Design the pillar that keeps the two decks of a quadcopter frame apart at nose and tail. Each frame has six, so 12,000 a year.

Measure from the lower deck's inner face: the upper deck's inner face must lie at 26.0 mm. This height is critical, because camera supports are pinched between the same decks with only 0.1 mm of squeeze. Each deck is 2 mm thick, with a 3.4 mm hole on the pillar's axis. An M3 x 8 cap screw comes through it from outside, at both ends.

At the tail two pillars stand only 8 mm apart, centre to centre, and must not touch. Loads are light: screw tension, and knocks on the decks. The frame flies outdoors in damp air and vibrates all the time, and every gram counts.

What counts here is an exact length and two sound threads in a small diameter. I turn it from 6 mm aluminium 6061-T6 bar, which is light and takes a thread well. Black anodising protects it outdoors.

At 6 mm diameter, neighbours 8 mm apart keep 2 mm between them. Both ends are faced, so the lathe sets the 26.0 mm directly.

An M3 x 8 screw loses 2 mm in the deck and engages 6 mm, twice its diameter. Each end therefore has 8 mm of thread in a hole 10 mm deep, which leaves the tap some room. Two such holes leave 6 mm of solid bar in the middle. The thread's mouth is countersunk to 3.4 mm, so that the first turn can't lift a burr against the deck, and the rims have a 0.3 mm chamfer.

The model, in FreeCAD:

```python
"""Standoff."""

import FreeCAD as App
import Part
from FreeCAD import Vector

BODY_GAP = 26
M3 = 3
M3_PITCH = 0.5
M3_CORE = M3 - M3_PITCH
STANDOFF_D = 6
STANDOFF_CHAMFER, STANDOFF_SINK = 0.3, 3.4
STANDOFF_THREAD, STANDOFF_HOLE = 8, 10  # depths at each end
UP = Vector(0, 0, 1)
DOWN = Vector(0, 0, -1)

standoff = Part.makeCylinder(STANDOFF_D / 2, BODY_GAP)
rims = [e for e in standoff.Edges if isinstance(e.Curve, Part.Circle)]
standoff = standoff.makeChamfer(STANDOFF_CHAMFER, rims)

for end, inward in ((Vector(0, 0, BODY_GAP), DOWN), (Vector(0, 0, 0), UP)):
    # 90 degree countersink: as deep as its radius
    sink = Part.makeCone(STANDOFF_SINK / 2, 0, STANDOFF_SINK / 2, end, inward)
    thread = Part.makeCylinder(M3 / 2, STANDOFF_THREAD, end, inward)
    hole = Part.makeCylinder(M3_CORE / 2, STANDOFF_HOLE, end, inward)
    standoff = standoff.cut(thread).cut(sink).cut(hole)

result = standoff.removeSplitter()
Part.show(result)
```
